- Gripping end of a robot gripper's finger. Machine builders will swap it for shapes of their own.
- Datum: the finger's lower screw hole; lengths run toward its end.
- The finger offers a flat face 16 mm wide, from -13 to +23 mm, and ends at +25 mm. It has 2.4 mm holes for thread-forming screws at 0 and +16 mm, 10 mm deep or more with this part on.
- A soft pad 1.5 mm thick is taped over the gripping face, so that face must be flat and have nothing standing out.
- Grip up to 40 N, anywhere along the face.
- Dry indoor use, some oil on the parts it handles.
- 800 a year.

The job is a flat backing for the pad that two screws release. A plate of 34 × 16 × 3 mm with 2 mm corners does it. It is as wide as the finger's flat and runs from -7 to +27 mm, so it reaches 2 mm past the finger's end and meets small parts first.

The far end overhangs the flat by about 4 mm. With 40 N there, bending is 40 × 4 / (16 × 3² / 6) = 7 MPa, low for PA12.

Two 3 mm countersunk screws sit at 0 and +16 mm. Their heads need 1.66 mm, so 3 mm of plate leaves 1.3 mm under them, and the pad lies flat on top.

I print it in nylon powder and dye it. There is no tool to pay for, and a customer's own tip can be made the same way from a changed file.

CAD program (build123d, mm):

```python
"""Fingertip. z runs toward the finger's end, and the brief's datum, the lower screw hole, lies at z = 28.
The plate's back lies on the finger at x = -18; its gripping face looks toward -x."""

import math
from build123d import *

FINGER_FACE = -18
TIP_T = 3
TIP_FROM = 21
TIP_TO = 55
TIP_W = 16
TIP_SCREWS = (28, 44)
SUNK = 2.24  # head of an ISO 10642 screw, in diameters
X = Vector(1, 0, 0)
Y = Vector(0, 1, 0)


def chamfered(profile):
    """The corners (r, z) of a profile whose points may carry a chamfer as a third number."""
    points = []
    for before, (r, z, *size), after in zip(profile[-1:] + profile[:-1], profile, profile[1:] + profile[:1]):
        for other in (before, after) if size else ():
            share = size[0] / math.dist((r, z), other[:2])
            points.append((r + (other[0] - r) * share, z + (other[1] - z) * share))
        if not size and (r, z) not in points:
            points.append((r, z))
    return points


def half_section(profile):
    with BuildSketch(Plane.XZ) as sketch:
        with BuildLine():
            Polyline(*chamfered(profile), close=True)
        make_face()
    return sketch.sketch


def turned(profile):
    with BuildPart() as part:
        revolve(half_section(profile), Axis.Z)
    return part.part


def countersunk(d, depth, mouth=0):
    """Clearance hole for a countersunk screw whose head's top lies on z = 0."""
    head, hole = SUNK * d / 2, d / 2 + 0.2
    rim = mouth / 2 or head + 1
    return turned([(0, 2), (rim, 2), (rim, rim - head), (hole, hole - head), (hole, -depth), (0, -depth)])


TIP_SCREW_PLACES = [Pos(FINGER_FACE - TIP_T, 0, z) * Rot(0, -90, 0) for z in TIP_SCREWS]


def tip_outline(x):
    with BuildSketch(Plane((x, 0, (TIP_FROM + TIP_TO) / 2), Y, X)) as outline:
        RectangleRounded(TIP_W, TIP_TO - TIP_FROM, 2)
    return outline.sketch


with BuildPart() as tip:
    extrude(tip_outline(FINGER_FACE - TIP_T), TIP_T)
    with Locations(*TIP_SCREW_PLACES):
        add(countersunk(3, 4), mode=Mode.SUBTRACT)

result = tip.part
```
